Two hundred printers a year each need one part that holds a carriage belt down in its clamp. The clamp already has grooves for the teeth, so this part bears on the smooth back of a belt 6 mm wide, whose band is 0.64 mm thick. From the belt's centre line and the clamp's middle, the clamp is 28 mm long, with M3 threads at ±10 mm along it and 5.3 mm toward the carriage; from 3.3 mm on that side its top stands 0.55 mm above the belt's seat. A film strip runs 8 mm above that top, the beam is 12 mm away on one side and the carriage 16 mm on the other, and the belt pulls with up to 23 N.

The clamp's grooves take the pull, so this plate only has to keep the teeth from climbing out. A flat piece of 2 mm steel is stiff enough to reach from the screws, which sit beside the belt, across its full width. It is laser-cut, tumbled and zinc-plated, with no further machining.

It lies on the clamp's raised part, which leaves 0.55 mm for a 0.64 mm band. The belt is pressed by 0.09 mm, and tightening the screws harder changes nothing.

The length matches the clamp's 28 mm, so both belt ends are held over 14 mm each. Across, the plate goes 1 mm past the belt's far edge, and 3 mm past the screws' centres on the near side. The 3.4 mm holes stay 0.6 mm off the belt. Plate and button heads together stand under 4 mm high, well below the film strip. Corners are rounded to 1 mm.

CAD program (FreeCAD, mm):

```python
"""Clamp plate."""

import FreeCAD as App
import Part
from FreeCAD import Vector

CLEAR = {2: 2.4, 2.5: 2.9, 3: 3.4, 4: 4.5, 5: 5.5, 6: 6.6}
CLAMP_L = 28
CLAMP_LIP = 4
CLAMP_HEEL = 8.3
CLAMP_PLATE_T = 2
CLAMP_SCREWS = [(-10, -5.3), (10, -5.3)]


def slab(x0, x1, y0, y1, z0, z1):
    return Part.makeBox(x1 - x0, y1 - y0, z1 - z0, Vector(x0, y0, z0))


def drill(shape, spots, d, depth):
    """Plain holes up through the shape from z = 0."""
    holes = [Part.makeCylinder(d / 2, depth, Vector(x, y, 0)) for x, y in spots]
    return shape.cut(holes)


plate = slab(-CLAMP_L / 2, CLAMP_L / 2, -CLAMP_HEEL, CLAMP_LIP, 0, CLAMP_PLATE_T)
upright = [e for e in plate.Edges if e.BoundBox.ZLength > CLAMP_PLATE_T / 2]
plate = plate.makeFillet(1, upright)
plate = drill(plate, CLAMP_SCREWS, CLEAR[3], CLAMP_PLATE_T)

result = plate
Part.show(result)
```
